On a drone's folding arm, the hinge must hold its angle by friction, about 2 Nm, set by the pivot nut. This part carries the squeeze from the pivot screw's head, through the fork's upper lug, to the bush below, without loading the lug.

1. Pivot screw: 6 mm shoulder, 10 mm head.
2. Upper lug: 6.2 mm thick, reamed 8 mm.
3. Bush flange: 12 mm across. Its top face lies 1.4 mm below the lug.
4. The part goes in from below, through the fork's 17.6 mm gap, before the arm is fitted.
5. Squeeze: up to 2,000 N. It must follow as the bushes wear.
6. Rain and spray reach it. 1,200 a year.

If the screw's head touched the lug, the nut would clamp the fork and not the bushes. So the part is a flanged sleeve that slides in the lug and stands out above it.

It is 8.2 mm long. From the bush flange it passes the 1.4 mm gap and the 6.2 mm lug, and ends 0.6 mm proud. The head can follow 0.6 mm of wear before it lands on the lug. The 12 mm flange matches the bush's and is 1 mm thick, which leaves 0.4 mm free under the lug.

The outside is 7.97 mm for a sliding fit in the 8 mm hole, with a 0.2 mm chamfer to lead it in. The bore is 6 mm. At 2,000 N the 21.6 mm² wall carries 93 MPa.

Stainless 303 turns freely from bar, and it is passivated against the wet.

CAD program (build123d, mm):

```python
"""Friction sleeve. Slides in the fork's upper lug, so that the pivot nut squeezes the bushes' flanges. The nut is set until the arm takes 2 Nm to fold."""

from build123d import *

PIVOT_D = 6
KNUCKLE_H = 30
FORK_GAP = 17.6
BUSH_D = 8
BUSH_FLANGE = 12
BUSH_T = 1
SLEEVE_T = 1
SLEEVE_FIT = 0.03
SLEEVE_PLAY = 0.4
SLEEVE_PROUD = 0.6


def lathe_section(points):
    with BuildSketch(Plane.XZ) as section:
        Polygon(*points, align=None)
    return section.sketch


TONGUE_Z = (-FORK_GAP / 2 + BUSH_T, FORK_GAP / 2 - SLEEVE_PLAY - SLEEVE_T - BUSH_T)
SLEEVE_Z, PIVOT_HEAD_Z = TONGUE_Z[1] + BUSH_T, KNUCKLE_H / 2 + SLEEVE_PROUD
SLEEVE_L, SLEEVE_R = PIVOT_HEAD_Z - SLEEVE_Z, (BUSH_D - SLEEVE_FIT) / 2
SLEEVE_PROFILE = [(SLEEVE_R - 0.2, SLEEVE_L), (SLEEVE_R, SLEEVE_L - 0.2), (SLEEVE_R, SLEEVE_T), (BUSH_FLANGE / 2, SLEEVE_T), (BUSH_FLANGE / 2, 0)]
points = [(PIVOT_D / 2, SLEEVE_L), *SLEEVE_PROFILE, (PIVOT_D / 2, 0)]

with BuildPart() as solid:
    revolve(lathe_section(points), Axis.Z)

result = solid.part
```
